Main frame of a small quadcopter. Datum: craft's centre, nose towards -y, sizes in mm.
- Four motors hang below at x ±39.6, y ±39.6, each on 4 x M2 on a 9 mm circle. Each lifts with up to 3 N and draws air from above into a 63 mm propeller.
- Seven M2 standoffs below: (±9.4, -67.6), (±27.7, 0), (0, ±27.7), (0, 59.7).
- Circuit boards below: M2 on a 20 mm square at the centre.
- Nose mount on top: M2 at x ±10, y -38 and -46.
- A 14 mm wide pilot camera stands through the frame's level, from y -62 to -54, with its plug behind to -51.5.
- On top, a 94 g battery with a 12 mm strap.
- At the tail, two 2.3 mm battery leads in bushes for 3 mm holes at (±6.3, 66), and an antenna lead at (0, 68.3) that enters from behind.
- A 2.4 GHz receiver sits underneath and must not be screened.
- 3,000 a year.

Everything meets in one plane, so a flat plate does the whole job, and routing cuts outline, slots and holes from sheet. Carbon laminate would be stiffer but would screen the receiver, so I take phenolic laminate, 2.5 mm thick.

Each motor stands on two branches round a large window, which opens the air's way to the propeller. The inner branch narrows from 7.5 mm at its root to 4.5 mm near the motor. If it carried all 3 N over 31 mm, the root would see 3 x 31 / 7.8 = 12 MPa.

Lobes of 3 mm radius round the motor bolts leave 1.9 mm beside each 2.2 mm hole. The nose notch is 14.8 mm wide, 0.4 mm clear of the camera on each side, and ends at y -49.5, behind its plug. Strap slots are 13 x 2.5 mm. The antenna lead's notch is open at the rear edge, so the lead slides in.

The part in build123d (millimetres):

```python
"""Top plate."""

import math
from build123d import *

MOTOR_XY = 39.6
PLATE_T = 2.5
NOSE_POST_X, NOSE_POST_Y = 9.4, -67.6
CORE_POST_R = 27.7
TAIL_POST_Y = 59.7
NOSE_POSTS = [(NOSE_POST_X, NOSE_POST_Y), (-NOSE_POST_X, NOSE_POST_Y)]
CORE_POSTS = [(CORE_POST_R, 0), (0, CORE_POST_R), (-CORE_POST_R, 0), (0, -CORE_POST_R)]
POSTS = [*NOSE_POSTS, *CORE_POSTS, (0, TAIL_POST_Y)]
CORNERS = [(1, -1), (1, 1), (-1, 1), (-1, -1)]
M2_CLEAR = 2.2
MOTOR_BOLT_R = 4.5  # motor face: 4 x M2 on a 9 mm circle
MOTOR_LOBE_R, MOTOR_RELIEF_D = 3, 4
STACK_PITCH = 20  # stack face: M2 on a 20 mm square
STACK_HOLES = [(sx * STACK_PITCH / 2, sy * STACK_PITCH / 2) for sx, sy in CORNERS]
SPARE_HOLE_R = 18  # whoop board face: 25.5 mm square, set diagonally
SPINE_HALF, SPINE_WIDE_HALF = 12.4, 14.4
POST_EAR_R = 2.6
NOTCH_HALF, NOTCH_Y = 7.4, -49.5
TAIL_EDGE_Y, TAIL_NOTCH_R, COAX_Y = 72.5, 2.2, 68.3
STRAP_SLOT_L, STRAP_SLOT_W, STRAP_SLOT_X, STRAP_SLOT_Y, SIDE_SLOT_X = 13, 2.5, 8.4, 20, 14.8
CENTRE_HOLE_D = 5.2
VENT_CENTRE_Y, VENT_W, VENT_RADII, VENT_ANGLE = 58.5, 1.7, (6.5, 11), 54
TIE_X, TIE_Y, TIE_D = 7, 38, 3
LEAD_X, LEAD_Y, LEAD_HOLE_D = 6.3, 66, 3
FLANGE_SCREWS = [(x, y) for x in (10, -10) for y in (-38, -46)]


def belt(circles):
    """The face inside a belt that runs anticlockwise round circles (x, y, r): r < 0 is a hollow, r = 0 a sharp corner."""
    runs = []
    for (x0, y0, r0), (x1, y1, r1) in zip(circles, circles[1:] + circles[:1]):
        heading = math.atan2(y1 - y0, x1 - x0) - math.asin((r1 - r0) / math.hypot(x1 - x0, y1 - y0))
        way, right = Vector(math.cos(heading), math.sin(heading)), Vector(math.sin(heading), -math.cos(heading))
        runs.append((Vector(x0, y0) + right * r0, Vector(x1, y1) + right * r1, way))
    edges = []
    for (start, end, way), (following, _, _) in zip(runs, runs[1:] + runs[:1]):
        edges.append(Edge.make_line(start, end))
        if (following - end).length > 1e-6:
            edges.append(Edge.make_tangent_arc(end, way, following))
    return Face(Wire(edges))


def mirrored(half):
    """The circles of a left half, front to rear, followed by their mirror images."""
    return half + [(-x, y, r) for x, y, r in reversed(half) if x]


def flipped(circles):
    """The same circles at the other end of the craft."""
    return [(x, -y, r) for x, y, r in reversed(circles)]


def vent_outline(inner, outer, half):
    """A rounded triangle on +y that points at the centre."""
    return belt([(0, inner + 2.6, 2.6), (half - 1, outer - 1, 1), (1 - half, outer - 1, 1)])


m, b, r = MOTOR_XY, MOTOR_BOLT_R, MOTOR_LOBE_R
arm = [(24.3, 11.7, -4), (37.1, 26.2, -6), (m, m - b, r), (m + 6.4, m - 6.4, -3.5), (m + b, m, r),
       (m + 6.4, m + 6.4, -3.5), (m, m + b, r), (38.2, 53.2, -6)]
nose = [(NOTCH_HALF - 2, NOTCH_Y - 2, -2), (NOTCH_HALF - 1, -63.6, -1), (NOSE_POST_X, NOSE_POST_Y, POST_EAR_R)]
tail = [(9.8, TAIL_EDGE_Y - 1, 1), (TAIL_NOTCH_R + 1, TAIL_EDGE_Y - 1, 1), (0, COAX_Y, -TAIL_NOTCH_R)]
window = [(SPINE_HALF + 2.2, 21.7, 2.2), (26.2, 37.9, 5.5), (26.2, 40.3, 5.5), (SPINE_WIDE_HALF + 3.2, 52.3, 3.2),
          (SPINE_WIDE_HALF - 1, 42.4, -1), (SPINE_HALF + 1, 39.6, 1)]
with BuildPart() as plate:
    with BuildSketch():
        add(belt(mirrored(nose + flipped(arm) + [(CORE_POST_R, 0, POST_EAR_R)] + arm + tail)))
        for turn in (0, 180):
            add([belt(window), belt(flipped(window))], rotation=turn, mode=Mode.SUBTRACT)
        with PolarLocations(0, 4):
            add(vent_outline(6.8, 11.8, 4.2), mode=Mode.SUBTRACT)
        with GridLocations(2 * STRAP_SLOT_X, 2 * STRAP_SLOT_Y, 2, 2), Locations(Rot(0, 0, 90)):
            SlotOverall(STRAP_SLOT_L, STRAP_SLOT_W, mode=Mode.SUBTRACT)
        with GridLocations(2 * SIDE_SLOT_X, 0, 2, 1):
            SlotOverall(STRAP_SLOT_L, STRAP_SLOT_W, rotation=90, mode=Mode.SUBTRACT)
        for radius in VENT_RADII:
            with BuildLine(mode=Mode.PRIVATE) as vent:
                CenterArc((0, VENT_CENTRE_Y), radius, -90 - VENT_ANGLE / 2, VENT_ANGLE)
            SlotArc(vent.edge(), VENT_W, mode=Mode.SUBTRACT)
    extrude(amount=PLATE_T)
    with Locations(*POSTS, *STACK_HOLES, *FLANGE_SCREWS):
        Hole(M2_CLEAR / 2)
    with PolarLocations(SPARE_HOLE_R, 4):
        Hole(M2_CLEAR / 2)
    with GridLocations(2 * m, 2 * m, 2, 2):
        Hole(MOTOR_RELIEF_D / 2)
        with PolarLocations(b, 4):
            Hole(M2_CLEAR / 2)
    with Locations((TIE_X, TIE_Y), (0, TIE_Y), (-TIE_X, TIE_Y)):
        Hole(TIE_D / 2)
    with Locations((LEAD_X, LEAD_Y), (-LEAD_X, LEAD_Y)):
        Hole(LEAD_HOLE_D / 2)
    Hole(CENTRE_HOLE_D / 2)

result = plate.part
```
